An underwater light meter looks out through a round glass window in the end of a metal neck. Something must keep the window and its seal in, and carry a removable light hood.

Interfaces, from the beam's axis and the neck's end face:
- Neck: 63 mm outside diameter, flat end.
- Window: 32 mm across, its outer face flush with the neck's end.
- O-ring: 3 mm cord round the window, in a recess 36.8 mm across and 4 mm deep, open to the end.
- Beam: 19 mm across at most.
- Three 8 mm steel rods at 25 mm radius, 120 degrees apart. Each has a shoulder and an M4 stud that screws into the neck.
- Hood: M27 × 1 male thread on a 7.5 mm stem, turned by hand at every cleaning.

Sea water at 15 bar pushes the glass inward, away from the part. Yearly need: 40.

Since pressure seats the glass, the ring only has to cover the joint and stay flat. It is turned from acetal rod, which is kind to glass, doesn't corrode, and lets a hand-turned thread run without seizing.

Its outside matches the neck at 63 mm. The M27 × 1 thread goes right through the middle. That hole leaves over 3 mm clear all round the 19 mm beam, and still covers the outer 2.5 mm of the window and the whole O-ring recess. The underside is one plain face, because window and neck are flush.

A thickness of 8 mm takes the hood's 7.5 mm stem without letting it touch the glass. Three 4.5 mm holes at 25 mm radius pass the M4 studs, and the rods' shoulders clamp the ring. It therefore needs no screws of its own.

The model, in CadQuery:

```python
"""Window ring. Holds the window and its seal in; the three rods clamp it."""

import cadquery as cq

NECK_D = 63
WINDOW_RING_T = 8
SPACER_R = 25
HOOD_THREAD = 27
CLEAR = {2: 2.4, 3: 3.4, 4: 4.5, 5: 5.5, 6: 6.6}

part = (
    cq.Workplane("XY")
    .circle(NECK_D / 2)
    .circle(HOOD_THREAD / 2)
    .extrude(WINDOW_RING_T)
)
part = part.faces("<Z").edges(cq.selectors.RadiusNthSelector(1)).chamfer(0.5)
part = part.faces(">Z").edges(cq.selectors.RadiusNthSelector(1)).chamfer(0.8)
part = part.faces(">Z").edges(cq.selectors.RadiusNthSelector(0)).chamfer(0.3)

spacer_holes = (
    cq.Workplane("XY")
    .polarArray(SPACER_R, 90, 360, 3)
    .circle(CLEAR[4] / 2)
    .extrude(WINDOW_RING_T + 2)
)

result = part.cut(spacer_holes)
```
